A copper bar, 216 x 25 x 8 mm, carries a vapour trap across the top of a diffusion pump, and each end needs a seat that holds it and passes its heat to the water-cooled wall, 4 mm of 304 stainless with a 220 mm bore. From the pump's axis and the bar's underside, an M6 x 20 screw on a 1.6 mm washer comes down at 101 mm radius, tightened to 3 N m; a jet stack 184.8 mm across must lift out between the seats, and outside the wall a 10 mm water tube has its axis 0.4 mm below the bar's underside at one seat and 16 mm below it at the other. Each seat passes about 15 W by estimate, in oil vapour and vacuum down to 10^-7 mbar, and two per pump make 600 a year.

Heat has to cross from the bar into a thin steel wall, so the seat is a copper block brazed to that wall. Its back is laser cut to 109.9 mm radius, which leaves 0.1 mm for the braze. The filler is free of zinc and cadmium, which would evaporate into the vacuum.

The inner face is a flat 94 mm from the axis. Two such faces stand 188 mm apart, and the stack passes with 1.6 mm a side.

The width is 50 mm because of the seat whose water tube lies lower. There the heat runs about 6 mm down the wall: 15 × 0.006/(15 × 0.050 × 0.004) = 30 K. Half the width would double that.

The 10 mm thickness is all thread. At 3 N m the screw pulls about 3/(0.2 × 0.006) = 2,500 N, or 27 MPa on half the thread's cylinder, and brazing leaves the copper soft. The hole is tapped through, so no gas is shut in under the screw.

The model, in build123d:

```python
"""Cold shoe. The origin is on the pump's axis at the shoe's underside; the bar lies on its top, at z = 10."""

from build123d import *

GAP = 0.1  # a side, where pieces are welded or brazed
BODY_R = 114
WALL = 4
BORE_R = BODY_R - WALL
SHOE_R, SHOE_W, SHOE_T, SHOE_SCREW_R = 94, 50, 10, 101  # the jets pass between the shoes


def shoe_outline():
    with BuildSketch() as outline:
        Circle(BORE_R - GAP)
        with Locations((BORE_R, 0)):
            Rectangle(2 * (BORE_R - SHOE_R), SHOE_W, mode=Mode.INTERSECT)
    return outline.sketch


with BuildPart() as part:
    extrude(shoe_outline(), SHOE_T)
    with Locations((SHOE_SCREW_R, 0)):
        Hole(6 / 2)

result = part.part
```
